Four of these hold the top plate of a test-tube rack above its middle plate, so 1,200 are needed a year. From the middle plate's upper face, the top plate's underside is at 46 mm. The middle plate is 4 mm thick with a 4.5 mm hole, and right under it a lower pillar offers an M4 thread. The top plate is also 4 mm thick; an M3 × 8 countersunk screw comes down through it. The nearest tube holes, 15.8 mm wide, have their centres 19 mm away. Allow for 28 N along the pillar when the full rack is lifted. Buffer and solvent drip on it, and it is wiped clean often.

I turn it complete from 7 mm bright 303 stainless bar, which needs no coating in the wet and cuts well. The outside stays as drawn. At 7 mm the shoulder covers the 4.5 mm hole and sits firmly on the plate, while the nearest tube hole is still more than 7 mm away.

The body is 46 mm long and sets the plate spacing by itself. Below it an M4 stud, 11 mm long, passes through the 4 mm plate and leaves 7 mm in the lower pillar, so screwing the pillar in clamps the middle plate without a separate screw. A relief at the shoulder lets the thread run out and the shoulder seat flat. It is 3 mm thick, and 28 N on its 7.2 mm² is only 4 MPa.

The top has an M3 thread 7.5 mm deep, more than the 4 mm or so that the screw enters.

The model, in build123d:

```python
"""Upper pillar."""

from build123d import *

PITCH = {3: 0.5, 4: 0.7, 6: 1, 8: 1, 12: 1, 25: 1.5}
UPPER_PILLAR = (7, 46)
STUD_L = 11
PILLAR_THREAD = (7.5, 9)  # tapped and drilled depth
UNDER = (Align.CENTER, Align.CENTER, Align.MAX)


def stud_section(thread, length):
    """Half the section of a stud, from its shoulder at 0 to its tip, with the relief for the threading tool."""
    relief, root, tip = 3 * PITCH[thread], thread / 2 - 0.7 * PITCH[thread], 0.7 * PITCH[thread]
    return [(root, 0), (root, relief), (thread / 2, relief), (thread / 2, length - tip), (thread / 2 - tip, length), (0, length)]


diameter, length = UPPER_PILLAR
with BuildPart() as pillar:
    with BuildSketch(Plane.XZ):
        Polygon(*[(r, -z) for r, z in stud_section(4, STUD_L)[::-1]], (diameter / 2, 0), (diameter / 2, length), (0, length), align=None)
    revolve(axis=Axis.Z)
    with Locations((0, 0, length)):
        Cylinder(3 / 2, PILLAR_THREAD[0], align=UNDER, mode=Mode.SUBTRACT)
        Cylinder(2.5 / 2, PILLAR_THREAD[1], align=UNDER, mode=Mode.SUBTRACT)

result = pillar.part
```
